A toy robot's shoulder joint shows a metal fork and screw heads. The rear of it needs a round cap that also holds the cap in front. Datum: x from the roll axis toward the trunk, y up, z backwards from the arm's mid-plane.

- Fork arm: 20 mm wide, outer face at z 20.5, running from x -10 to 23. Four M2 screws sit 7 mm from the axis on x and y. The two on x hold the fork by themselves; the two on y may hold this part too. The centre screw's head is 5.6 mm across and ends at z 21.4.
- Arm: swings inside, 17.7 mm to each side of the mid-plane, with a 17 mm radius. It hangs along -y with straight sides, 34 mm apart, and lifts from there away from the trunk, up to 150°. From 21 mm below the axis it thickens, to 24.5 mm each side.
- Front cap: its two posts end at x 20.5, y ±16.2, z -9, threaded for 2.2 mm tapping screws.
- Trunk wall: at x 24.5. The hub that carries the fork turns in it; its rim, 34 mm across, reaches x 24.1.
- A flat lead, 1.4 mm thick, runs along the fork's upper edge.
- No joint load; children's hands. 20,000 a year, one piece for both sides.

The cap carries no joint load but is always in view, so it is moulded in ABS.

A disc of 20.5 mm radius covers the fork's end. Its rim starts at z 19.3, 1.6 mm clear of the arm, and ends short of where the arm thickens. Inside it is hollow to z 23, over the screw heads.

Four bosses stand over the fork's screws. The two on x are open to the metal, so those screws clamp the fork directly and plastic can't relax under them. The two on y have a 1.5 mm floor, and their screws hold the cap.

On the trunk's side a bridge carries two posts at y ±16.2. They pass the fork's edges with room for the lead and reach z -9, where the front cap's posts meet them. The lower one stands 0.2 mm beside the hanging arm. Play of 0.7° in the arm's servo would close that gap, so the arm must rest 1° out. Coming down, the arm can also nip a child's finger against this post: the servo's 1.5 N m at stall is about 90 N at 17 mm from the axis. Its torque must be cut to a tenth for the last of the way down, and the nip measured. The screw wells lie in this half, so every head faces the rear. The bridge ends at x 24, 0.5 mm from the trunk, and passes outside the hub's rim. The posts taper, so they clear that rim by 0.2 mm, and they turn with it.

The shape is symmetrical about y = 0, so one mould serves both shoulders.

CAD program (build123d, mm):

```python
"""Shoulder cover rear."""

import math
from functools import cache
from build123d import *

WALL = 2.0
DRAFT, BOSS_DRAFT = 1.0, 0.6
PILOT_D, CLEAR_D, WELL_D = 1.7, 2.4, 4.5  # holes for 2.2 mm tapping screws: thread, shank, head
WELL_BOSS_D = 7.0
WELL_FLOOR = 2.0
THREAD_GRIP = 8.0
HORN_FACE = 19.0
HORN_CIRCLE = 7.0
HORN_HOLES = [(HORN_CIRCLE, 0), (-HORN_CIRCLE, 0), (0, HORN_CIRCLE), (0, -HORN_CIRCLE)]
FORK_THICK = 1.5
FORK_HALF_WIDTH = 10.0
FORK_OUTSIDE = HORN_FACE + FORK_THICK
FORK_GAP = 19.3  # half the room between a fork's covers
DISC_R, DISC_FACE, DISC_FIELD_R, DISC_STEP = 20.5, 25.0, 17.0, 0.5
BRIDGE_X, BRIDGE_WIDTH, BRIDGE_TOP, BRIDGE_SCREW, BRIDGE_JOINT = 20.5, 7.0, 22.8, 16.2, 9.0


def contour(circles, inset=0.0, z=0.0):
    """The wire round an outline's circles at height z, drawn in by inset."""
    rounds = [(Vector(x, y, z), r - inset) for x, y, r in circles]
    if len(rounds) == 1:
        return Wire.make_circle(rounds[0][1], Plane(rounds[0][0]))
    normals = []
    for (a, ra), (b, rb) in zip(rounds, rounds[1:] + rounds[:1]):
        normals.append(math.atan2(b.Y - a.Y, b.X - a.X) - math.acos((ra - rb) / (b - a).length))
    spot = lambda k, angle: rounds[k][0] + Vector(math.cos(angle), math.sin(angle)) * rounds[k][1]
    edges = []
    for k, (start, end) in enumerate(zip(normals[-1:] + normals, normals)):
        sweep = (end - start) % math.tau - (math.tau if rounds[k][1] < 0 else 0)
        edges.append(Edge.make_three_point_arc(spot(k, start), spot(k, start + sweep / 2), spot(k, end)))
        edges.append(Edge.make_line(spot(k, end), spot((k + 1) % len(rounds), end)))
    return Wire(edges)


def oblong(width, height, r, x=0.0, y=0.0):
    """The outline of a rectangle with round corners."""
    return [(x + u * (width / 2 - r), y + v * (height / 2 - r), r) for u, v in ((-1, -1), (1, -1), (1, 1), (-1, 1))]


def slope(degrees):
    return math.tan(math.radians(degrees))


def pad(circles, root, tip, inset=0.0, draft=DRAFT, edge=0.0, size_at=None):
    """An outline raised from root to tip, narrowing by its draft; true to size at the root, or at size_at."""
    way, size_at = math.copysign(1, tip - root), root if size_at is None else size_at
    solid = Solid.make_loft([contour(circles, inset + (z - size_at) * way * slope(draft), z) for z in (root, tip)], ruled=True)
    return solid.fillet(edge, solid.faces().sort_by(Axis.Z)[-(way > 0)].edges()) if edge else solid


def post(x, y, d, root, tip, draft=BOSS_DRAFT):
    """A round boss or core pin of diameter d at its tip."""
    plane, length = Plane((x, y, tip), z_dir=(0, 0, root - tip)), abs(root - tip)
    return Solid.make_cone(d / 2, d / 2 + length * slope(draft), length, plane) if draft else Solid.make_cylinder(d / 2, length, plane)


def block(x=(-400, 400), y=(-400, 400), z=(-400, 400)):
    """A box between limits; open wherever none is given."""
    return Solid.make_box(max(x) - min(x), max(y) - min(y), max(z) - min(z), Plane((min(x), min(y), min(z))))


def screw_well(x, y, tip):
    """The sunk hole for a tapping screw's head and shank."""
    return post(x, y, WELL_D, tip + 55, tip + WELL_FLOOR) + post(x, y, CLEAR_D, tip + WELL_FLOOR + 1, tip, 0)


def pilot(x, y, mouth, end):
    """The hole in which a tapping screw cuts its thread. It is true to size halfway along that thread, and its draft closes it toward the point."""
    return post(x, y, PILOT_D - 2 * (abs(end - mouth) - THREAD_GRIP / 2) * slope(BOSS_DRAFT), mouth, end)


@cache
def disc_skin(depth):
    """The round cap of a shoulder cover, with its raised field."""
    cap = pad([(0, 0, DISC_R)], FORK_GAP - depth, DISC_FACE - DISC_STEP - depth, depth, edge=2.4 - depth, size_at=FORK_GAP)
    return cap if depth else cap + pad([(0, 0, DISC_FIELD_R)], DISC_FACE - 2, DISC_FACE, draft=30, size_at=DISC_FACE)


def bracket_way():
    """The room of the fork bracket under a shoulder cover's bridge."""
    return block((0, 30), (-FORK_HALF_WIDTH - 0.2, FORK_HALF_WIDTH + 0.2), (FORK_GAP - 2, FORK_OUTSIDE + 0.2))


def shoulder_wells():
    """Two of the horn's screws bear on the bare bracket, and two hold the cover."""
    bridge = [screw_well(BRIDGE_X, y, -BRIDGE_JOINT) for y in (BRIDGE_SCREW, -BRIDGE_SCREW)]
    return [*bridge, *(post(x, y, WELL_D, DISC_FACE + 1, FORK_OUTSIDE) for x, y in HORN_HOLES[:2]), *(screw_well(x, y, FORK_OUTSIDE - 0.5) for x, y in HORN_HOLES[2:])]


def shoulder_pilots():
    return [pilot(BRIDGE_X, y, BRIDGE_JOINT, BRIDGE_TOP - WALL) for y in (BRIDGE_SCREW, -BRIDGE_SCREW)]


rear = True

with BuildPart() as cover:
    add(disc_skin(0))
    add(pad(oblong(BRIDGE_WIDTH, 2 * BRIDGE_SCREW + BRIDGE_WIDTH, 2.8, BRIDGE_X), FORK_GAP, BRIDGE_TOP, edge=0.5))
    add(pad(oblong(8, 25, 1, BRIDGE_X - 4), FORK_GAP, BRIDGE_TOP - 0.3))
    add([disc_skin(WALL - DISC_STEP), bracket_way()], mode=Mode.SUBTRACT)
    add([pad(oblong(BRIDGE_WIDTH, BRIDGE_WIDTH, 2.8, BRIDGE_X, y), FORK_GAP, -BRIDGE_JOINT if rear else BRIDGE_JOINT, draft=BOSS_DRAFT) for y in (BRIDGE_SCREW, -BRIDGE_SCREW)])
    if rear:
        add([post(x, y, WELL_BOSS_D, DISC_FACE - 1, FORK_OUTSIDE) for x, y in HORN_HOLES])
    add(shoulder_wells() if rear else shoulder_pilots(), mode=Mode.SUBTRACT)

result = cover.part
```
